We need a cover for the joint between a gripper's frame and its pole shoe, 600 a year. Heights count from the pole face.

Frame and shoe flange share an outline of 61.9 x 51.9, corner radius 3.5, from 12.6 to 30. Below them a 54 x 50 nose with 1 mm corner chamfers sticks out through the cover, which may reach down to 10. Above 30 sits the 66 x 58 body, with 2 mm corner chamfers and a rib on its +X side. The frame must bear on it, the cover must not, and the outsides should run flush, except at the rib.

A side mount clamps on either long side, 58 apart, at height 22. Its M6 screw at X = 0 and 5 mm dowels at X = ±8 go into the frame. At the same height the frame has, on the +Y side, an M4 thread at X = 20, and at X = -20 a 6 mm dowel that stands out to 28.9 from the axis. The pattern repeats after half a turn. The sheet's load bypasses the cover, but robots do knock it.

The mount's screw squeezes the cover against the frame, so its long walls must lie close to it. I pocket a 6061-T6 block to 62 x 52, which leaves 0.05 mm a side and walls of 3 mm on the long sides and 2 mm on the short ones. A 1.5 mm lip with a 54.4 x 50.4 window closes the bottom around the nose.

It is 18.9 mm high, from 11 to 29.9. The 0.1 mm seam at the top makes sure that the frame, not the cover, meets the body.

Cover and frame are drilled apart, so tight dowel holes in both would fight each other. The holes here are 5.2 and 6.2 mm, and the dowels fit in the frame alone. The M6 screw gets a plain 6.5 mm hole. At X = 20 a 9 mm countersink takes a flat-head M4 below the surface, clear of the mount. The lower outer edges are chamfered 2 mm against knocks, and the part is anodised.

The part in CadQuery (millimetres):

```python
"""Collar. Z = 0 is its underside, 11 mm above the pole face."""

import cadquery as cq

WIDTH = 66
DEPTH = 58
COLLAR_Z = 11
BODY_Z = 30
COLLAR_SEAM = 0.1  # the frame, not the collar, bears on the body
COLLAR_H = BODY_Z - COLLAR_Z - COLLAR_SEAM
EDGE_CHAMFER, EDGE_BREAK = 2, 0.2
LEAD_IN = 0.3  # chamfer at the mouths of holes and on pilots
SLIP = 0.03
NOSE_W, NOSE_D, NOSE_CHAMFER = 54, 50, 1
WINDOW_GAP, WINDOW_R = 0.2, 0.8
LIP_T = 1.5
SLEEVE_W, SLEEVE_D, SLEEVE_R = 62, 52, 3.5
SIDE_Z = 22
SIDE_MOUTH_D = 6.5
SIDE_DOWEL_D = 5 + SLIP
SIDE_DOWEL_X = 8
PASS_PLAY = 0.17  # dowels fit in the frame alone and pass through the collar, which is drilled apart from it
FASTENER_X = 20
COLLAR_SINK_D = 9
COLLAR_HOLE_D = 4.3
PULL_DOWEL_D = 6
PULL_PASS_D = PULL_DOWEL_D + SLIP + PASS_PLAY
UP = (True, True, False)


def side_faces(y, z):
    """The two side faces, half a turn apart."""
    return [cq.Plane(origin=(0, s * y, z), xDir=(s, 0, 0), normal=(0, s, 0)) for s in (1, -1)]


def housing(height):
    """The outline that collar and body share."""
    return cq.Workplane("XY").box(WIDTH, DEPTH, height, centered=UP).edges("|Z").chamfer(EDGE_CHAMFER)


window = (
    cq.Workplane("XY")
    .box(NOSE_W + 2 * WINDOW_GAP, NOSE_D + 2 * WINDOW_GAP, LIP_T, centered=UP)
    .edges("|Z")
    .chamfer(NOSE_CHAMFER)
    .edges("|Z")
    .fillet(WINDOW_R)
)

# Room for the shoe's flange and the frame
sleeve = (
    cq.Workplane("XY", origin=(0, 0, LIP_T))
    .box(SLEEVE_W, SLEEVE_D, COLLAR_H, centered=UP)
    .edges("|Z")
    .fillet(SLEEVE_R)
)

collar = (
    cq.Workplane("XY")
    .box(WIDTH, DEPTH, COLLAR_H, centered=UP)
    .faces("<Z")
    .edges()
    .chamfer(EDGE_CHAMFER)
    .intersect(housing(COLLAR_H))
    .faces(">Z")
    .edges()
    .chamfer(EDGE_BREAK)
    .cut(window)
    .cut(sleeve)
)
sleeve_mouth = collar.faces(">Z").val().innerWires()[0]
collar = collar.newObject(sleeve_mouth.Edges()).chamfer(LEAD_IN)

wall = (DEPTH - SLEEVE_D) / 2
for side in side_faces(DEPTH / 2, SIDE_Z - COLLAR_Z):
    collar = (
        collar.copyWorkplane(cq.Workplane(side))
        .pushPoints([(0, 0)])
        .hole(SIDE_MOUTH_D, wall)
        .pushPoints([(-SIDE_DOWEL_X, 0), (SIDE_DOWEL_X, 0)])
        .hole(SIDE_DOWEL_D + PASS_PLAY, wall)
        .pushPoints([(FASTENER_X, 0)])
        .cskHole(COLLAR_HOLE_D, COLLAR_SINK_D, 90, wall)
        .pushPoints([(-FASTENER_X, 0)])
        .hole(PULL_PASS_D, wall)
    )

result = collar
```
